- A rubber suction cup is pushed onto an adapter with a Ø6.6 head. This part surrounds the cup's end and stops the rubber opening, so the head cannot pull out.
- Datum: end of the rubber, z = 0.
- Rubber collar: Ø9, swelling to about 9.3 on the adapter, up to a step at z = 4.5 that is Ø10.8 outside. If the head began to pull out, the collar would have to swell to 10.2.
- Three lugs on the collar reach Ø10 from z = 2.0 to 3.2, ramped toward the end. They should hold the part on a loose cup and centre it.
- It must first slip over the adapter's hexagon, 8 across flats.
- Fitted and removed by hand, near workpieces at up to 180 °C.
- 60,000 a year.

The bore lies between two limits. It must pass 9.24 mm across the hexagon's corners and the swollen 9.3 collar, yet stay under the 10.2 at which the head escapes. It is 9.4.

A recess of Ø10 from z = 1 to 3.5 takes the lugs. They spring in 0.3 before the ring meets the step, and centre it because they are the same diameter. The 1 mm lands either side keep the small bore that does the locking.

Free-cutting brass suits this: ring, recess and chamfers all come off a lathe from bar, and a moulded ring would have to be forced off its core at the recess. Nickel plating keeps the brass from tarnishing.

Outside it is Ø13, which leaves 1.5 mm of wall over the recess. Chamfers of 1.1 bring the end face to Ø10.8, flush with the step. Lead-ins of 0.3 × 0.5 at both ends of the bore ease it over the lugs, and it fits either way round.

CAD program (build123d, mm):

```python
"""Lock ring 13."""

from collections import namedtuple
from build123d import *

Neck = namedtuple("Neck", "outer_d collar_d ring_d ring_length shank_d head_d throat_length pocket_length air_d")
MEDIUM_NECK = Neck(10.8, 9, 13, 4.5, 5, 6.6, 5, 2, 4)
RING_CHAMFER = 1.1
RING_PLAY = 0.4  # the bore is this much over the collar, which the spigot swells by 0.3; the bore of 9.4 passes the adapter's 8 A/F hexagon
LEAD_IN = 0.5  # length of the lead-in on the collar's end and at both ends of the bore
LEAD_IN_RISE = 0.3
RING_LAND = 1  # from each end to the recess
LUG_HEIGHT = 0.5
RECESS_DEPTH = LUG_HEIGHT - RING_PLAY / 2  # the lugs centre the ring, and press on it once the spigot is in


def half_section(outline):
    """A sketch in the plane of the axis, from corners given as (r, z, corner radius)."""
    with BuildSketch(Plane.XZ) as section:
        Polygon(*[corner[:2] for corner in outline], align=None)
        for r, z, radius in outline:
            if radius:
                fillet(section.vertices().sort_by_distance((r, z, 0))[0], radius)
    return section.sketch


def ring_bore(neck):
    """Least inside diameter of a lock ring."""
    return neck.collar_d + RING_PLAY


neck = MEDIUM_NECK

bore_r = ring_bore(neck) / 2
with BuildPart() as ring:
    with BuildSketch():
        Circle(neck.ring_d / 2)
    extrude(amount=neck.ring_length)
    chamfer(ring.edges().filter_by(GeomType.CIRCLE), RING_CHAMFER)
    bore = [
        (0, 0, 0),
        (bore_r + LEAD_IN_RISE, 0, 0),
        (bore_r, LEAD_IN, 0),
        (bore_r, neck.ring_length - LEAD_IN, 0),
        (bore_r + LEAD_IN_RISE, neck.ring_length, 0),
        (0, neck.ring_length, 0),
    ]
    revolve(half_section(bore), Axis.Z, mode=Mode.SUBTRACT)
    with BuildSketch(Plane.XY.offset(RING_LAND)):  # recess for the lugs
        Circle(bore_r + RECESS_DEPTH)
    extrude(amount=neck.ring_length - 2 * RING_LAND, mode=Mode.SUBTRACT)

result = ring.part
```
